A welding vehicle stands on four jacks while it works. Design the plate that each jack presses on the floor.

- Load: 15 kN, with peaks of 19.6 kN, straight down on the plate's centre.
- The floor takes 1 N/mm² at most. It may be uneven, or have a stone on it.
- The load arrives through a round boss 75 mm across, with a ring round it that is 125 mm across. Both are welded to the plate's top.
- The boss's underside is 12.7 mm above the floor.
- When the foot is raised for driving, a steered tyre passes about 110 mm from its centre.
- The foot can turn with the piston rod.
- Concrete and asphalt, wet or gritty.
- Four per vehicle, 240 a year.

Since the foot can turn with its rod, only a disc keeps the same distance from the tyre in every position. At 200 mm across it stays about 10 mm clear of it, and presses the floor with 19.6 kN / 31,400 mm² = 0.62 N/mm².

The disc is cut from 12.7 mm S355 plate, which fills the height under the boss. The ring supports it out to 125 mm, so only 37.5 mm stand free.

The hard case is a stone under the rim that takes the whole peak load. Its force spreads at about 45° on its way to the ring, so it bends the plate along only 75 mm there: 19.6 kN × 37.5 mm / 2,016 mm³ = 365 N/mm², just over the yield stress of 355 N/mm². The rim could stay slightly bent, but it would not fold: the full section carries 1.5 times the moment at which its surface yields. The piston rod would bend first, so stones are still to be kept from under the foot.

There are no holes or edges to machine. The disc is welded to boss and ring, and painted.

CAD program (build123d, mm):

```python
"""Jack foot."""

from build123d import *

X = Vector(1, 0, 0)
Y = Vector(0, 1, 0)
ADD = Mode.ADD
T13 = 12.7


def facing(origin, normal):
    """A plane through origin that looks along normal."""
    normal = Vector(normal).normalized()
    along = X if abs(normal.X) < 0.9 else Y
    return Plane(origin, x_dir=along - normal * along.dot(normal), z_dir=normal)


def rod(diameter, start, end, mode=ADD):
    start, end = Vector(start), Vector(end)
    add(Solid.make_cylinder(diameter / 2, (end - start).length, facing(start, end - start)), mode=mode)


JACK_FOOT = 200

with BuildPart() as part:
    rod(JACK_FOOT, (0, 0, 0), (0, 0, T13))

result = part.part
```
